- Last piece of a flooded planetary gearbox: gathers the torque of three planets and turns the next link of a robot. 3.1 N m peak.
- Datum: underside, on the axis; z toward the output.
- Planet pins: three, aluminium, Ø4.53, 3.5 long in this part, pressed in from below on a 14.4 radius. Sun gear 0.4 below the datum.
- Housing: Ø38.5 up to z 5.5.
- Two ceramic bearings, 25 × 32 × 4, at z 5.5–9.5 and 11–15; the lower one needs a shoulder. The rings must slide on.
- Driven plate: 3 thick, underside at z 16.5, Ø8 centring hole, six M3 × 10 screws on a Ø20 circle.
- Loose ring on the journal, between upper bearing and plate: Ø28, bore 25.04, 1.3 thick; leaves 0.2 of end play.
- Water should reach the gears along the axis.
- Fresh water, outdoors; eight a year.

Disc, journal and centring pilot must run true to each other, so they are turned from one bar, journal and pilot in one chucking. The metal is that of the pins, aluminium, so the press fits make no cell in the water.

- Each pin takes 3.1 / (3 × 0.0144) = 72 N. The disc is 37 mm across and 5 mm thick.
- The pin holes are blind, 4.4 mm deep. Drilled through, they would cut into the 27 mm shoulder on which the lower bearing sits. Their floors are milled flat: only 0.6 mm of the disc is left there, and a drill's point, 1.3 mm long, would come through.
- The journal is 24.97 mm, so the ceramic rings slide on without strain.
- Six M3 threads, 8 mm deep, take the plate's screws at 3.1 / (6 × 0.010) = 52 N each. About 1 mm of metal is left between thread and journal.
- An 8 mm pilot, 3.5 mm high, centres the plate. A 4 mm bore through it all lets water in.

The model, in FreeCAD:

```python
"""Output carrier. Heights are the gearbox's: the underside, the brief's datum, lies at z = 67.5."""

import math
import FreeCAD as App
import Part
from FreeCAD import Vector

M3 = 3
M3_CORE = 2.5
EDGE = 0.3  # lead-in and edge break
FIT = 0.04  # play of spigots, off the shaft
SLIP = 0.03  # play of aluminium journals in ceramic rings, off the shaft; at 60 C the output's journal has grown by 0.02
PLATE = 3
DECK_Z = 84
OUTPUT_BEARING = (25, 32, 4)  # ISO 15, 61705
MODULE = 0.8
SUN_TEETH, PLANET_TEETH, PLANETS = 18, 18, 3
ORBIT = MODULE * (SUN_TEETH + PLANET_TEETH) / 2
PIN_HOLE = 4.5
CARRIER_Z = (54.5, 67.5)  # undersides of the first carrier and the output carrier
CARRIER_D = 37
OUTPUT_DISC_T, OUTPUT_SHOULDER_D, PIN_DRILL, PIN_DRILL_DEPTH, PIN_REAM_DEPTH = 5, 27, 4.3, 4.4, 3.8
OUTPUT_BEARING_Z = (73, 78.5)
HUB_SCREW_R, HUB_PILOT_D, HUB_BORE, HUB_THREAD, HUB_DRILL = 10, 8, 4, 8, 10


def polar(radius, count, start=0):
    return [(radius * math.cos(a), radius * math.sin(a)) for a in (math.radians(start + 360 * k / count) for k in range(count))]


def level(z, points):
    return [Vector(x, y, z) for x, y in points]


HUB_SCREWS = polar(HUB_SCREW_R, 6)
PIN_ANGLE = 30  # the output's pins lie between its screws


def turned(steps):
    """Half section from (diameter, z) corners, ready to revolve about z."""
    points = [Vector(d / 2, 0, z) for d, z in steps]
    return Part.Face(Part.makePolygon(points + points[:1]))


def rising(d, z):
    """The broken corner where a diameter starts at the face z."""
    return [(d - 2 * EDGE, z), (d, z + EDGE)]


def ending(d, z):
    """The broken corner where a diameter ends at the face z."""
    return [(d, z - EDGE), (d - 2 * EDGE, z)]


def straight(d, z0, z1):
    return [(d, z0), (d, z1)]


OUTPUT_JOURNAL = OUTPUT_BEARING[0] - SLIP
OUTPUT_TOP = DECK_Z + PLATE + 0.5
OUTPUT_OUTSIDE = [*rising(CARRIER_D, CARRIER_Z[1]), *ending(CARRIER_D, CARRIER_Z[1] + OUTPUT_DISC_T), *straight(OUTPUT_SHOULDER_D, CARRIER_Z[1] + OUTPUT_DISC_T, OUTPUT_BEARING_Z[0]),
                  (OUTPUT_JOURNAL, OUTPUT_BEARING_Z[0]), *ending(OUTPUT_JOURNAL, DECK_Z), (HUB_PILOT_D - FIT, DECK_Z), *ending(HUB_PILOT_D - FIT, OUTPUT_TOP)]

section = turned(OUTPUT_OUTSIDE + straight(HUB_BORE, OUTPUT_TOP, CARRIER_Z[1]))
carrier = section.revolve(Vector(0, 0, 0), Vector(0, 0, 1), 360)
up, down = Vector(0, 0, 1), Vector(0, 0, -1)
for p in level(CARRIER_Z[1], polar(ORBIT, PLANETS, PIN_ANGLE)):
    carrier = carrier.cut(Part.makeCylinder(PIN_HOLE / 2, PIN_REAM_DEPTH, p, up))
    carrier = carrier.cut(Part.makeCylinder(PIN_DRILL / 2, PIN_DRILL_DEPTH, p, up))
for p in level(DECK_Z, HUB_SCREWS):
    carrier = carrier.cut(Part.makeCylinder(M3 / 2, HUB_THREAD, p, down))
    carrier = carrier.cut(Part.makeCylinder(M3_CORE / 2, HUB_DRILL, p, down))

result = carrier
Part.show(result)
```
